A control board in a mobile machine needs a closed housing on the electrical tray, where damp and dust get in and everything shakes.

Datum: board centre on the tray's face; x and y in the plane, z up.

- Board: 96 x 190 x 1.6 mm, underside at z = 9, solder pins below. Four 4.3 mm holes at x = ±20, y = ±88.
- Sixteen plug sockets in two rows at x = ±37, 23 mm apart. Plugs are pushed down onto them by hand.
- Lid: 3 mm PA12, underside at z = 28; its posts press on the board round the four holes.
- Gasket: 3 mm foam, to be squeezed by a third.
- Tray: six M4 threads at x = ±57, y = 0 and ±84. The same screws hold the lid.
- 120 a year.

A mould would not pay at 120 a year, and this tray has ledges, pegs and posts that would be slow to mill. Laser-sintered PA12 gives them all in one piece, and is tough enough for vibration.

The board drops into a 98 x 192 mm pocket and rests on a ledge 2 mm under its rim. The floor is 3 mm thick, which leaves 6 mm for solder pins. Four 3.4 mm pegs on 11 mm columns locate the board, right under the lid's posts. Sintering holds their pitch of 176 mm only to about ±0.5 mm. In the board's 4.3 mm holes, 4 mm pegs would forgive 0.3 mm and might not enter; 3.4 mm pegs forgive 0.9 mm. Six more posts, 5 mm thick, stand between the sockets, so that a hard push on a plug doesn't bend the board.

The wall is 4 mm thick at the top and ends at z = 26. The eight screw lugs outside it rise to 28 and stop the lid there, so near the screws the gasket is squeezed from 3 to 2 mm, however hard they are tightened. Three stand on each long side and one in the middle of each short end, at x = 0, y = ±104. Without those two, the short ends would have no screw for 114 mm, and there the foam would bow the 3 mm lid up by about half a millimetre, which takes away about half of the squeeze. The bow grows with the fourth power of the gap between screws, so half the gap leaves less than 0.1 mm. Along the sides, where the gap is 84 mm, the lid bows about 0.2 mm and leaves the foam squeezed by about a quarter.

The two end screws are 208 mm apart, which sintering holds to about ±0.6 mm. Holes of 4.5 mm would forgive 0.5 mm, so all eight are 4.8 mm wide and forgive 0.8 mm. The tray's designer is asked for two more M4 threads, at x = 0, y = ±104, and the lid's designer for a 12 mm wide ear over each end lug and for 4.8 mm holes at all eight screws.

CAD program (CadQuery, mm):

```python
"""Controller case."""

import cadquery as cq

SIDES = (-1, 1)  # the two signs, for x and for y
SCREW_HOLE = 4.8  # ISO 273, coarse, for M4: sintering varies the 208 mm between the end screws
TRAY_Z = 470
BOARD = (96, 190, 1.6)
BOARD_PEGS = (40, 176)
BOARD_Z = TRAY_Z + 9

CASE_H = 28
CASE_WALL = 3
CASE_RIM = 4
GASKET_GAP = 2
SOCKET_ROW = 37
SOCKET_PITCH = 23
CASE_IN = (BOARD[0] + 2, BOARD[1] + 2)
CASE_OUT = tuple(size + 2 * CASE_RIM for size in CASE_IN)
CASE_SCREWS = [(s * (CASE_OUT[0] / 2 + 4), k * 84) for s in SIDES for k in (-1, 0, 1)] + [(0, s * (CASE_OUT[1] / 2 + 4)) for s in SIDES]  # the last two keep the lid down at the short ends


def rounded_block(size, r, z=0, points=((0, 0),)):
    return cq.Workplane("XY").workplane(offset=z).pushPoints(points).rect(*size).extrude(CASE_H).edges("|Z").fillet(r)


seat = BOARD_Z - TRAY_Z
case = rounded_block(CASE_OUT, 5).union(rounded_block((12, 12), 2, points=CASE_SCREWS))
for z, size, r in ((CASE_H - GASKET_GAP, [size + 0.4 for size in CASE_OUT], 5), (seat, CASE_IN, 1), (CASE_WALL, (BOARD[0] - 4, BOARD[1] - 4), 2)):  # gasket, board, and a ledge under its rim
    case = case.cut(rounded_block(size, r, z))

# pegs locate the board, loose enough for a sintered pitch
pegs = cq.Workplane("XY").rarray(*BOARD_PEGS, 2, 2)
case = case.union(pegs.circle(11 / 2).extrude(seat))
case = case.union(pegs.circle(3.4 / 2).extrude(seat + BOARD[2] - 0.2, combine=False))

# posts between the sockets
case = case.union(cq.Workplane("XY").rarray(2 * SOCKET_ROW, 2 * SOCKET_PITCH, 2, 3).circle(5 / 2).extrude(seat))

case = case.cut(cq.Workplane("XY").pushPoints(CASE_SCREWS).circle(SCREW_HOLE / 2).extrude(CASE_H))

result = case
```
